- Keeps the gear teeth of a camera's tilt drive on one flank, so that the picture does not shake with backlash.
- Sits round a hub 5.6 mm in diameter, in a gap 4.8 mm long between the turning cradle and a fixed cheek.
- With the camera level, one end rests on the rear face of a fixed peg, 6.5 mm below the tilt axis and 3.6 mm ahead of it. The other bears up on a peg of the cradle, 6.5 mm behind the axis and 3.6 mm above it.
- Travel: 45° each way from level.
- Torque: never under 2 N mm, as a heavier camera may pull with 0.8 N mm and its cable adds drag; never over 8 N mm, to spare the servo.
- Lies beside the lens, so it must not glint.
- 300 a year.

Torque must stay within 2 to 8 N mm over 90° of travel, which calls for a soft spring wound well up. I use 0.4 mm stainless 301 wire, coiled to 6.8 mm mean diameter with 6.25 turns when fitted. Its rate is 193,000 x 0.4⁴ / (64 x 6.8 x 6.25) = 1.8 N mm per radian. Wound by 125° with the camera level, it gives 4 N mm there, and 2.5 and 5.4 N mm at the ends of travel.

The model shows the spring free, as it is made. Made to its fitted shape, it would give no torque with the camera level, where it needs at least 2 N mm. So it leaves the maker with 125° less: 5 turns and 325° between the legs' roots, at 6.8 x 6.25 / 5.9 = 7.2 mm mean diameter.

The highest bending stress is 32 x 5.4 / (π x 0.4³) = 860 MPa, moderate for hard-drawn spring wire.

Fitted, the coil leaves 0.4 mm round the hub, so it can tighten without gripping. At 0.55 mm pitch, 0.58 mm when free, the turns do not rub, and the whole coil takes 3.8 mm of the 4.8 mm gap. Both legs are straight and 8.5 mm long, reaching 2 mm past the middle of each peg. The wire is blackened against glare.

The model, in FreeCAD:

```python
"""Tilt spring in its free shape, as it is made; fitted, it is wound by 125 degrees with the camera level.
About the tilt axis: x = 0 is the camera's middle, -y points ahead, z up. The gap for it runs from x = -13.4 (cheek) to -8.6 (cradle).
Its 2.5 to 5.4 N mm keep the teeth on one flank over the whole range."""

import FreeCAD as App
import Part
from FreeCAD import Vector

SPRING_WIRE, SPRING_R, SPRING_TURNS, SPRING_PITCH = 0.4, 3.4, 6.25, 0.55   # torsion spring on the right hub, as fitted
SPRING_X = -12.5
SPRING_LEG = 8.5
SPRING_WOUND = 125                            # wound so many degrees with the camera level
FREE_TURNS = SPRING_TURNS - SPRING_WOUND / 360
FREE_R, FREE_PITCH = SPRING_R * SPRING_TURNS / FREE_TURNS, SPRING_PITCH * SPRING_TURNS / FREE_TURNS   # the same wire in fewer turns


def rod(start, way, d, length):
    return Part.makeCylinder(d / 2, length, start, way)


helix = Part.makeHelix(FREE_PITCH, FREE_TURNS * FREE_PITCH, FREE_R, 0, True)
helix.Placement = App.Placement(Vector(SPRING_X, 0, 0),
                                App.Rotation(Vector(0, -1, 0), Vector(0, 0, -1), Vector(1, 0, 0), "ZXY"))
coil = helix.Edges[0]
first, last = coil.FirstParameter, coil.LastParameter

profile = Part.Wire(Part.Circle(coil.valueAt(first), coil.tangentAt(first), SPRING_WIRE / 2).toShape())
spring = Part.Wire(coil).makePipeShell([profile], True, True)
for end, way in ((first, -1), (last, 1)):
    spring = spring.fuse(rod(coil.valueAt(end), coil.tangentAt(end) * way, SPRING_WIRE, SPRING_LEG))

result = spring.removeSplitter()
Part.show(result)
```
